A dark plate is wanted behind the mist knob on a disinfection robot, to set the control off from a white housing and cover the mounting of its potentiometer.

It lies in a recess of 136.6 × 94.6, 1 deep, corners R4.3. From the recess's middle and the housing's outer face:
- the potentiometer's M7 bush comes through the middle and ends 3 mm out; its nut is 2 thick
- the knob, 48 across, turns with its underside 1.5 out; a hollow in its underside, 14 across and 2.5 deep, takes the nut and the bush's end
- the potentiometer's locating lug stays within the housing's wall

People wipe it with disinfectant. Make 500 a year.

It is a flat plate of ABS sheet, laser-cut to 136 × 94 with R4 corners, so it drops into the recess with 0.3 to spare all round.

Thickness is the one real choice. At 1.5 it stands 0.5 proud of the housing, which hides the recess's edge. The knob keeps 1 mm of clearance, and the nut ends 2.5 out, inside the knob's hollow and still fully on the 3 mm of bush.

A single 7.4 hole in the middle passes the bush. The potentiometer's own nut then clamps the plate, so no screws or glue show. The locating lug ends in the housing's wall, so the plate needs no second hole.

CAD program (FreeCAD, mm):

```python
"""Control panel. Its back is at z = 0, on the recess's floor, 1 below the housing's outer face; +z points out to the knob."""

import FreeCAD as App
import Part
from FreeCAD import Vector

CONTROL = (136, 94)
CONTROL_R = 4
CONTROL_T = 1.5
POT_HOLES = [(0, 7.4), (10, 2.8)]  # x, diameter: its bush, and the lug that keeps it from turning


def rounded(w, h, r, t):
    """A plate with rounded corners, centred on the origin, its back at z = 0."""
    plate = Part.makeBox(w, h, t, Vector(-w / 2, -h / 2, 0))
    corners = [e for e in plate.Edges if abs(e.CenterOfMass.z - t / 2) < 1e-6]
    return plate.makeFillet(r, corners)


part = rounded(*CONTROL, CONTROL_R, CONTROL_T)
x, d = POT_HOLES[0]
part = part.cut(Part.makeCylinder(d / 2, CONTROL_T + 2, Vector(x, 0, -1)))

result = part
Part.show(result)
```
